We need a housing that joins motor, reducer and arm in a robot's two largest drives. z = 0 is the face on which the reducer sits, positive toward it.

- Reducer: 90 mm across, centred by its 68 mm bore. On an 84 mm circle it has twelve M3 clearance holes from 15° in 30° steps, four for M2.5 at 30°, 120°, 210° and 300°, and a 2.5 mm dowel at 90°.
- Arm: 78 mm bore, end face at z = -4, M3 threads in line with the reducer's.
- Stator: 70 mm, z = -9 to -27; windings 65.5 mm across, from -4 to -32.
- Shaft bearing: 26 × 5 mm, from z = -3 to 2, then a 1.4 mm wave washer that pushes it back.
- Rear plate: at z = -35, with a 70.04 mm spigot and four M2 screws on a 74 mm circle from 45°.

Torque peaks at 171 N m; each M3 clamps with 3.3 kN. 2,000 a year.

The air gap depends on stator and shaft bearing being in line. Both seats therefore open to the rear and are turned in one chucking, from 6061-T6 bar.

The stator's bore is 70.06 mm, which leaves room for adhesive, and it stops at a 67 mm shoulder that also clears the windings. The same bore takes the rear plate's spigot. The body is 77.96 mm, so its wall is 3.95 mm and it slides into the arm.

A floor 5 mm thick carries the bearing. In front of it, a 31 mm boss holds the wave washer, which a lip with a 22 mm opening backs.

The 90 mm flange is 4 mm thick and is clamped between reducer and arm. Twelve M3 hold 12 × 3.3 × 0.11 × 42 = 183 N m by friction, above the 171. The four M2.5 holes are tapped in the flange, so the reducer stays on when the drive is out of the arm. A 67.98 mm pilot, 2 mm high, centres the reducer.

The part in FreeCAD (millimetres):

```python
"""Large motor housing."""

import math
import FreeCAD as App
import Part
from FreeCAD import Vector

PITCH = {2: 0.4, 2.5: 0.45}  # ISO 261 coarse
CLEAR = {3: 3.4}  # ISO 273 medium
FIT = 0.04  # comes off a pilot
CLOSE_FIT = 0.02  # comes off a pilot that centres the wave generator
PRESS = 0.02  # comes off the hole for a pin
BOND = 0.06  # added to the stator's diameter for its bore: room for adhesive
EDGE = 0.4  # lead-in chamfer
FLIP = App.Rotation(Vector(1, 0, 0), 180)
HOUSING_WALL, HOUSING_FLOOR = 4, 3
PILOT_HEIGHT = 2
LEAD_ROOM = 3  # for the phase leads: behind the windings
BEARING_OD = 26
BEARING_WIDTH = 5
BEARING_LIP = 22
BEARING_BOSS = 31
LIP_THICK = 1.5
FRONT_BEARING_Z = -3
WASHER_HEIGHT = 1.4
DOWEL_D = 2.5

flange = 4  # thickness of the motor housing's flange
reducer = 90
bolt_circle = 84
bolts = 12
spline = 70  # diameter of the circular spline
stator = 70
stack = 18
windings = 28

stack_top = -HOUSING_FLOOR - 1 - (windings - stack) / 2
back = -HOUSING_FLOOR - 1 - windings - LEAD_ROOM


def polar(radius, angle):
    return radius * math.cos(math.radians(angle)), radius * math.sin(math.radians(angle))


def drill(places, d, depth, tap=False):
    """A pattern of like holes; each place's z points out of the piece."""
    tools = [Part.makeCylinder(d / 2, depth + 0.5, Vector(0, 0, -depth))]
    if tap:
        core = round(d - PITCH[d], 2)  # tap drill
        core_depth = depth + 3 * PITCH[d]
        tools.append(Part.makeCylinder(core / 2, core_depth, Vector(0, 0, -core_depth)))
    return [tool.transformed(place.toMatrix()) for place in places for tool in tools]


def spaced(count, start=0.0):
    return [start + 360 * k / count for k in range(count)]


def circle_of(diameter, z, angles, down=False):
    """Places on a bolt circle, facing up or down."""
    turned = FLIP if down else App.Rotation()
    return [App.Placement(Vector(*polar(diameter / 2, angle), z), turned) for angle in angles]


def contour(profile):
    """A half section given as corners (diameter, z) or (diameter, z, chamfer), as points in the XZ plane."""
    corners, points = [Vector(row[0] / 2, 0, row[1]) for row in profile], []
    for k, (row, here) in enumerate(zip(profile, corners)):
        neighbours = corners[k - 1], corners[(k + 1) % len(corners)]
        points += [here + (other - here).normalize() * row[2] for other in neighbours] if len(row) > 2 else [here]
    return points


def turn(profile):
    points = contour(profile)
    half = Part.Face(Part.makePolygon(points + points[:1]))
    return half.revolve(Vector(0, 0, 0), Vector(0, 0, 1), 360)


lip = FRONT_BEARING_Z + BEARING_WIDTH + WASHER_HEIGHT
pilot, body = spline - 2 - CLOSE_FIT, stator + 2 * HOUSING_WALL - FIT
bore, floor = stator + BOND, -HOUSING_FLOOR

housing = turn([
    (bore, back, EDGE), (body, back, EDGE), (body, -flange), (reducer, -flange, EDGE), (reducer, 0, EDGE),
    (pilot, 0), (pilot, PILOT_HEIGHT, EDGE), (BEARING_BOSS, PILOT_HEIGHT), (BEARING_BOSS, lip + LIP_THICK, EDGE), (BEARING_LIP, lip + LIP_THICK),
    (BEARING_LIP, lip), (BEARING_OD + 0.01, lip), (BEARING_OD + 0.01, floor, EDGE), (stator - 3, floor), (stator - 3, stack_top), (bore, stack_top),
])

# reducer screws
holes = drill(circle_of(bolt_circle, 0, spaced(bolts, 180 / bolts)), CLEAR[3], flange)
# Four screws of its own keep the reducer on the motor housing while the module is out of its link.
holes += drill(circle_of(bolt_circle, 0, spaced(4, 360 / bolts)), 2.5, flange + 1, tap=True)
# dowel
holes += drill(circle_of(bolt_circle, 0, [90]), DOWEL_D - PRESS, flange)
# bearing plate screws
holes += drill(circle_of(stator + HOUSING_WALL, back, spaced(4, 45), down=True), 2, 5, tap=True)

for hole in holes:
    housing = housing.cut(hole)

result = housing
Part.show(result)
```
